A servo lies on its side in a plastic cradle that pans with a camera mast. Two screws hold its front lug, but its tail can lift. Design what keeps the tail down.

From the pan axis, X forward and Y left: the servo's case ends at X -23, with a corner round of 1.5 mm, and spans Y -18.5 to 17.5. Its upper side is level with the cradle's rear wall, which has two M3 threads at X -27, Y -8 and 2. The cradle turns in a round well of 34.5 mm radius, and nothing may touch that wall.

At 2 N m the servo pries its tail up with about 46 N, since the front screws are 43 mm away. The servo must come out for exchange. Drips and dew reach this spot. One per robot.

Wall and servo are level, so a flat plate bridges both and needs no bend. I laser-cut it from 2 mm 5052, tumble it and anodise it.

Its straight front edge is at X -21. That is 2 mm past the end of the case, which takes it beyond the 1.5 mm corner round and onto flat plastic. The back follows a 33 mm radius, like an arc cut off a disc, and keeps 1.5 mm from the well's wall. The plate is 30 mm wide, so it bears on most of the case's height.

The 46 N acts about 5.5 mm ahead of the screws, where the case's flat begins. Across the two 3.4 mm holes 23 mm of width remains, which gives 46 x 5.5 / 15.5 = 16 MPa. The sheet hardly bends. It pries on its back edge, 6 mm behind the screws, so the two threads share 46 x 11.5 / 6 = 88 N. Two screws from above release the servo's tail.

The model, in CadQuery:

```python
"""Servo clamp."""

import cadquery as cq

M3_CLEAR = 3.4
SHEET_T = 2
CRADLE_R = 33
CLAMP_X = -27
CLAMP_SCREW_Y = (-8, 2)
CLAMP_EDGE, CLAMP_Y = -21, (-16, 14)

blank = cq.Workplane("XY", origin=(CLAMP_EDGE - CRADLE_R, CLAMP_Y[0], 0)).box(
    CRADLE_R, CLAMP_Y[1] - CLAMP_Y[0], SHEET_T, centered=False
)

clamp = (
    cq.Workplane("XY")
    .circle(CRADLE_R)
    .extrude(SHEET_T)
    .intersect(blank)
    .faces(">Z")
    .workplane(origin=(0, 0, 0))
    .pushPoints([(CLAMP_X, y) for y in CLAMP_SCREW_Y])
    .hole(M3_CLEAR)
)

result = clamp
```
